Behind the piston of an air cylinder a second rod carries an adjustable stop, which lands with 9 kN. From the face that clamps the piston stack (z = 0, outward positive), it receives the front rod's stud: 13.97 mm for 5 mm, then M12 x 1.25 for 18 mm, tightened to 11.7 kN. It slides in a 20.02 mm bronze bush and nitrile seals in a nose that ends at z = 136.4 with the rod fully forward. The stop has an M16 x 1.5 thread 24 mm long, whose inner end must come in as far as z = 148, and it moves out 104.4 mm from there, followed by an 8 mm lock nut. The place is dusty, resetting is frequent, and 3,000 are needed yearly.

Adding up the stop's travel, its thread and the nut gives 104.4 + 24 + 8 = 136.4 mm of thread. I make it 138 mm, from a shoulder at z = 146.4, so at full stroke the nut ends flush with the tip.

Everything nearer the piston is seal surface: C45 ground to 19.93 mm and hard chromed. Before the thread comes a neck of 19.4 mm with 17 mm flats, used to tighten the joint; being smaller, it can't scratch the seals when a cap slides over.

The inner end is a socket. A 14 mm pilot, 6 mm deep, centres the stud, so the M12 thread doesn't have to. The wall round it is 3 mm, and at its chamfered mouth the preload squeezes it with 11,700 N / 117 mm² = 100 MPa.

The weakest section for the blow is the 13.8 mm relief behind the M16 thread: 9,000 / 150 = 60 MPa. The rod is turned from bar already ground to size, so it needs no grinding between centres; the one 60° centre, in the tip, steadies the long thread while it is cut.

The model, in FreeCAD:

```python
"""Rear rod."""

import FreeCAD as App
import Part
from FreeCAD import Vector
from math import radians, tan

STROKE = 100
OVERTRAVEL = 0.4  # keeps the stroke within +2/-0 whatever the pieces' tolerances
TRAVEL = STROKE + OVERTRAVEL
BODY_LENGTH = 106 + STROKE
ROD_STANDOUT = 37  # ISO 15552 WH: shoulder to cap face with the rod in
EDGE = 0.3
LEAD = 0.5
DRILL_POINT = 118
CAP_LENGTH = 30
NOSE_LENGTH = 27
SPIGOT_LENGTH = 6
BARREL_LENGTH = BODY_LENGTH - 2 * CAP_LENGTH
PISTON_REACH = BARREL_LENGTH - 2 * SPIGOT_LENGTH - TRAVEL  # over its two buffers
BUFFER_THICK = 5
PISTON_WEB = PISTON_REACH - 2 * BUFFER_THICK
STUD_BORE = 14
CUSHION_LENGTH = 32
STACK = PISTON_WEB + 2 * CUSHION_LENGTH
ROD_SIZE = 20
ROD_D = ROD_SIZE - 0.07  # ground size; the middle of 20 f7 once chromed
SHANK_LENGTH = BODY_LENGTH / 2 + ROD_STANDOUT + TRAVEL / 2 - STACK / 2
NECK_D, NECK_LENGTH, NECK_LEAD, ROD_AF = 19.4, 8, 1, 17
THREAD_D = 16
THREAD_LEAD = 1.2
RELIEF_DEPTH, RELIEF_WIDTH = 1.1, 3.15
JOINT_D = 12
JOINT_DRILL = 10.8
PILOT_DEPTH, JOINT_TAP_DEPTH, JOINT_DRILL_DEPTH = 6, 26, 29
CENTRE_D = 4  # 60 degree centre hole
NUT_THICK = 8
SLEEVE_LENGTH = 117
BUMPER_THICK = 5
BUMPER_GAP = 4
FLANGE_THICK = 4
SPANNER_LENGTH = 10
END_LENGTH = FLANGE_THICK + SPANNER_LENGTH
LONG_THREAD = NOSE_LENGTH + BUMPER_GAP + BUMPER_THICK + SLEEVE_LENGTH + END_LENGTH + NUT_THICK - ROD_STANDOUT


def point_length(d, angle=DRILL_POINT):
    """Height of the cone that a drill of this diameter leaves."""
    return d / 2 / tan(radians(angle / 2))


def turned(*points):
    """A round piece from its half section through (diameter, z) points, revolved about z."""
    # the seam lies on +y, where the spanner flats cut it away
    corners = [Vector(0, d / 2, z) for d, z in points]
    section = Part.Face(Part.makePolygon(corners + corners[:1]))
    return Part.makeSolid(section.revolve(Vector(0, 0, 0), Vector(0, 0, 1), 360))


def groove(inner_d, outer_d, start, width):
    return turned((inner_d, start), (outer_d, start), (outer_d, start + width), (inner_d, start + width))


def drilling(*steps):
    """A stepped hole from z = 0 up: (diameter, depth) for each step, ending in a drill's point."""
    points, top = [(0, 0)], 0
    for d, depth in steps:
        points += [(d, top), (d, depth)]
        top = depth
    return turned(*points, (0, top + point_length(steps[-1][0])))


def rod_end_profile(thread_length):
    """From the tip back to the shank: thread, shoulder, the neck that carries the flats, and a lead-in for the seals."""
    tip, neck = SHANK_LENGTH + thread_length, SHANK_LENGTH - NECK_LENGTH
    return [(THREAD_D - 2 * THREAD_LEAD, tip), (THREAD_D, tip - THREAD_LEAD), (THREAD_D, SHANK_LENGTH), (NECK_D - 2 * LEAD, SHANK_LENGTH), (NECK_D, SHANK_LENGTH - LEAD),
            (NECK_D, neck), (ROD_D, neck - NECK_LEAD)]


def rod_blank(thread_length):
    """What both rods share: shank, spanner flats and threaded end."""
    rod = turned((0, SHANK_LENGTH + thread_length), *rod_end_profile(thread_length), (ROD_D, EDGE), (ROD_D - 2 * EDGE, 0), (0, 0))
    rod = rod.cut(groove(THREAD_D - 2 * RELIEF_DEPTH, ROD_SIZE, SHANK_LENGTH, RELIEF_WIDTH))
    for y in (ROD_AF / 2, -ROD_AF / 2 - ROD_SIZE):
        corner = Vector(-ROD_SIZE / 2, y, SHANK_LENGTH - NECK_LENGTH)
        rod = rod.cut(Part.makeBox(ROD_SIZE, ROD_SIZE, NECK_LENGTH, corner))
    return rod


tip = SHANK_LENGTH + LONG_THREAD
rod = rod_blank(LONG_THREAD)
rod = rod.cut(turned((0, tip), (CENTRE_D, tip), (0, tip - point_length(CENTRE_D, 60))))
rod = rod.cut(drilling((STUD_BORE, PILOT_DEPTH), (JOINT_D, JOINT_TAP_DEPTH), (JOINT_DRILL, JOINT_DRILL_DEPTH)))
rod = rod.cut(Part.makeCone(STUD_BORE / 2 + LEAD, STUD_BORE / 2, LEAD))

result = rod
Part.show(result)
```
